Four rollers carry the cable drum of a reel stand by the rims of its two flanges.

Datum: the roller's end face nearer the drum's middle; distances run outward from it.

- Drum flange: 500 mm across, 18 mm thick, from 10 to 28 mm. Tread diameter 76 mm, which sets the drum's height. The roller must keep the drum from wandering sideways.
- Fixed shaft with two sealed bearings, 25 x 37 x 7 mm, at 0 to 7 and 37 to 44 mm. A collar on the shaft parts their inner rings.
- A flat keeper ring closes the datum face with four M3 screws on a 30 mm radius.
- The stand's post begins at 60 mm.
- Load up to 110 N; turned slowly by hand.
- Salt water drips on it.
- 48 a year.

Acetal runs quietly on the flange's edge, takes up little water and turns easily, so the roller is turned from rod.

It is 48 mm wide, 12 mm short of the post. Two rims, 96 mm across and 8 mm wide, stand 10 mm above the tread. The inner rim lies 2 mm from the flange. As the rollers at the drum's other end do the same, the drum can wander only 2 mm either way.

Both bearings sit in one 37 mm bore, 44 mm deep and open at the datum face, so one chucking makes both seats true to the tread. At the far end a 4 mm lip, bored to 31 mm, stops the outer ring and stays clear of the inner one. Four M3 threads, 9.5 mm deep, take the keeper's screws.

CAD program (FreeCAD, mm):

```python
"""Roller."""

import math
import FreeCAD as App
import Part
from FreeCAD import Vector

ROLLER_D = 76
ROLLER_RIM_D = 96
ROLLER_WIDTH = 48
ROLLER_RIM = 8
KEEPER_SCREW_R = 30
BEARING_D = 37
ROLLER_LIP = (31, 4)
Z = Vector(0, 0, 1)
PITCH = {2.5: 0.45, 3: 0.5, 4: 0.7, 5: 0.8, 8: 1.25, 10: 1.5, 12: 1.5}
TAP_DRILL = {2.5: 2.05, 3: 2.5, 4: 3.3, 5: 4.2, 8: 6.8, 10: 8.5, 12: 10.5}


def polar(r, angle):
    return r * math.cos(math.radians(angle)), r * math.sin(math.radians(angle))


def circle_of(r, count, start=0):
    return [polar(r, start + 360 * k / count) for k in range(count)]


def at_z(points, z):
    return [Vector(x, y, z) for x, y in points]


def section(profile):
    """The half section of a round piece, from its corners (diameter, z)."""
    points = [Vector(d / 2, 0, z) for d, z in profile]
    return Part.Face(Part.makePolygon([*points, points[0]]))


def tapped(points, m, length):
    """Cutters for tapped holes going up from points, threads plain at their major diameter."""
    d = TAP_DRILL[m]
    depth = length + math.ceil(4 * PITCH[m]) / 2
    profile = [(0, 0), (m, 0), (m, length), (d, length), (d, depth), (0, depth + 0.3 * d)]
    cutter = section(profile).revolve(Vector(0, 0, 0), Z, 360)
    return [cutter.translated(p) for p in points]


ROLLER = [(ROLLER_RIM_D - 2, 0), (ROLLER_RIM_D, 1), (ROLLER_RIM_D, ROLLER_RIM), (ROLLER_D, ROLLER_RIM), (ROLLER_D, ROLLER_WIDTH - ROLLER_RIM),
          (ROLLER_RIM_D, ROLLER_WIDTH - ROLLER_RIM), (ROLLER_RIM_D, ROLLER_WIDTH - 1), (ROLLER_RIM_D - 2, ROLLER_WIDTH)]
ROLLER_BORE = [(BEARING_D + 1, 0), (BEARING_D, 0.5), (BEARING_D, ROLLER_WIDTH - ROLLER_LIP[1]), (ROLLER_LIP[0], ROLLER_WIDTH - ROLLER_LIP[1]),
               (ROLLER_LIP[0], ROLLER_WIDTH)]
KEEPER_SPOTS = circle_of(KEEPER_SCREW_R, 4, 45)
ROLLER_HOLES = tapped(at_z(KEEPER_SPOTS, 0), 3, 9.5)

roller = section([*ROLLER, *ROLLER_BORE[::-1]]).revolve(Vector(0, 0, 0), Z, 360)
roller = roller.cut(ROLLER_HOLES)

result = roller
Part.show(result)
```
